It joins an exoskeleton's left footplate to the ankle. Sizes are from the ankle axis, sideways from the shin's mid-plane. Two lever plates, 8 mm thick, 20 mm apart about that plane and ending 53.5 mm down, clamp it with M6 screws 35 mm down (5 mm behind, 21 mm ahead) and 6 mm dowels 47 mm down (9 behind, 25 ahead). Between them turns the shin's 44 mm round end, whose nose and tail have undersides 5 mm below the axis; the bracket must stop them at 27° toe-down and 17° toe-up, under 150 Nm. The footplate, 7 mm thick, has its underside 73 mm down, its centre line 61 mm inward and its edge 22 mm inward. Four M5 screws come down through it: 14 and 50 mm ahead, 53 mm inward; 4 behind and 74 ahead, 75 mm inward. Up to 1.4 kN stands on the centre line; the floor is 88 mm down. One a year.

The weight stands 61 mm beside the post, so this is a bent arm: 1.4 kN × 61 mm = 85 Nm. I mill it in one piece from 7075, which avoids a joint at the corner.

An 11 mm heel plate lies under the footplate and takes the four M5 threads. It narrows from 104 mm under the foot to 48 mm at the post. Beside the footplate's edge there is room upward, so a rib makes the neck 18 mm thick. Just inside the rib the plate is 75 × 11 mm and sees 1,400 × 39.5 / 1,513 = 37 MPa in bending. Weight 107 mm ahead of the axis loads the toe-up stop with 150 Nm, and twists the plate about its middle, 21.5 mm ahead, by 1,400 × 85.5 = 120 Nm. That adds 120,000 / (0.30 × 75 × 11²) = 44 MPa of shear, together √(37² + 3 × 44²) = 85 MPa; 7075-T6 yields above 400, so it holds. The remaining 4 mm to the floor is for a tread.

The post is 20 mm thick, to fill the gap between the levers, and is hollowed to 27 mm radius, which clears the shin's end by 5 mm. Its two upper corners are horns with faces sloped to lie flat on the shin's nose and tail at 17° and 27°. They take about 5 kN at some 30 mm from the axis. The outer lower corner is cut away at 30°.

The part in CadQuery (millimetres):

```python
"""Foot bracket, drawn about the ankle axis: x forward, y down, z outward, with the shin's mid-plane at z = 177.
The heel plate flares into the post, and a rib beside the footplate thickens its neck from 11 to 18."""

import math
import cadquery as cq

SHIN = 430
RANGES = {"abduction": (-15, 25), "transfer": (0, 60), "hip": (-26, 110), "knee": (-2, 112), "ankle": (-25, 15)}
OVERRUN = 2  # from the ends of the ankle's and the abduction's range to their stops
CLEARANCE = {2.5: 2.9, 3: 3.4, 4: 4.5, 5: 5.5, 6: 6.6, 8: 9}
DOWEL_SEATS = {4: 3.99, 6: 5.98}  # reamed under size, 0.02 and 0.03 tight on an m6 dowel; the mating piece is reamed H7


def stops_of(joint):
    return RANGES[joint][0] - OVERRUN, RANGES[joint][1] + OVERRUN


NOSE = (44, 426)
NOSE_R = 9
LEVER_PLATE = 8
FORK_IN = 167
FORK_OUT = 187
POST_REAR, POST_FRONT, POST_TOP, POST_STEP, POST_HORN = -16, 32, 27, 54, (-26, 25)
POST_SCREWS = [(-5, 35), (21, 35)]
POST_DOWELS = [(25, 47), (-9, 47)]
SOLE_AT = 66
FOOTPLATE = 7
HEEL_PLATE = 11
HEEL_PLATE_END = 88
HEEL_RIB = 155.5
FOOT_Z = 116
FOOT_SCREWS = [(14, FOOT_Z + 8), (50, FOOT_Z + 8), (-4, FOOT_Z - 14), (74, FOOT_Z - 14)]

HEEL_AT = SOLE_AT + FOOTPLATE


def post_profile():
    """Its horns meet the shin's tail and nose just past the ends of the ankle's range"""
    under, (down, up) = NOSE[1] + NOSE_R - SHIN, stops_of("ankle")
    meets = lambda angle, x: (x, (under + x * math.sin(math.radians(angle))) / math.cos(math.radians(angle)))
    horns = [meets(up, POST_FRONT), meets(up, 0), meets(down, 0), meets(down, POST_HORN[0]), POST_HORN, (POST_REAR, POST_HORN[1])]
    return [(POST_REAR, POST_STEP), (POST_FRONT, POST_STEP), *horns]


bottom = HEEL_AT + HEEL_PLATE
foot = FORK_OUT - (bottom - POST_STEP) * math.tan(math.radians(30))

post = (
    cq.Workplane("XY", origin=(0, 0, FORK_IN))
    .polyline(post_profile())
    .close()
    .extrude(FORK_OUT - FORK_IN)
    .edges(cq.selectors.NearestToPointSelector((POST_REAR, POST_HORN[1], (FORK_IN + FORK_OUT) / 2)))
    .fillet(8)
    .cut(cq.Workplane("XY", origin=(0, 0, FORK_IN)).circle(POST_TOP).extrude(FORK_OUT - FORK_IN))
)

neck = cq.Workplane("XY", origin=(POST_REAR, POST_STEP, FORK_IN - LEVER_PLATE)).box(
    POST_FRONT - POST_REAR, HEEL_AT - POST_STEP, FORK_OUT - FORK_IN + LEVER_PLATE, centered=False
)

# the heel plate and its rib: x, z and the radius of each corner
heel_corners = [
    (POST_REAR, FOOT_Z - 32, 8),
    (HEEL_PLATE_END, FOOT_Z - 36, 8),
    (HEEL_PLATE_END, FOOT_Z + 24, 12),
    (POST_FRONT, FOOT_Z + 54, 8.5),
    (POST_FRONT, FORK_OUT, 0),
    (POST_REAR, FORK_OUT, 0),
]
heel = (
    cq.Workplane("XZ", origin=(0, SOLE_AT, 0))
    .polyline([(x, z) for x, z, _ in heel_corners])
    .close()
    .extrude(SOLE_AT - bottom)
)
for x, z, r in heel_corners:
    if r:
        heel = heel.edges(cq.selectors.NearestToPointSelector((x, (SOLE_AT + bottom) / 2, z))).fillet(r)

# room for the footplate below the rib
footplate_seat = cq.Workplane("XY", origin=(POST_REAR, SOLE_AT, FOOT_Z - 36)).box(
    HEEL_PLATE_END - POST_REAR, FOOTPLATE, HEEL_RIB - (FOOT_Z - 36), centered=False
)
heel = heel.cut(footplate_seat)

slope = (
    cq.Workplane("YZ", origin=(POST_REAR, 0, 0))
    .polyline([(POST_STEP, FORK_OUT), (bottom, FORK_OUT), (bottom, foot)])
    .close()
    .extrude(HEEL_PLATE_END - POST_REAR)
)

outer_face = cq.Workplane("XY", origin=(0, 0, FORK_OUT))
sole_face = cq.Workplane("XZ", origin=(0, HEEL_AT, 0))

result = (
    post.union(neck)
    .union(heel)
    .cut(slope)
    .copyWorkplane(outer_face)
    .pushPoints(POST_SCREWS)
    .hole(CLEARANCE[6])
    .copyWorkplane(outer_face)
    .pushPoints(POST_DOWELS)
    .hole(DOWEL_SEATS[6])
    .copyWorkplane(sole_face)
    .pushPoints(FOOT_SCREWS)
    .hole(5)
)
```
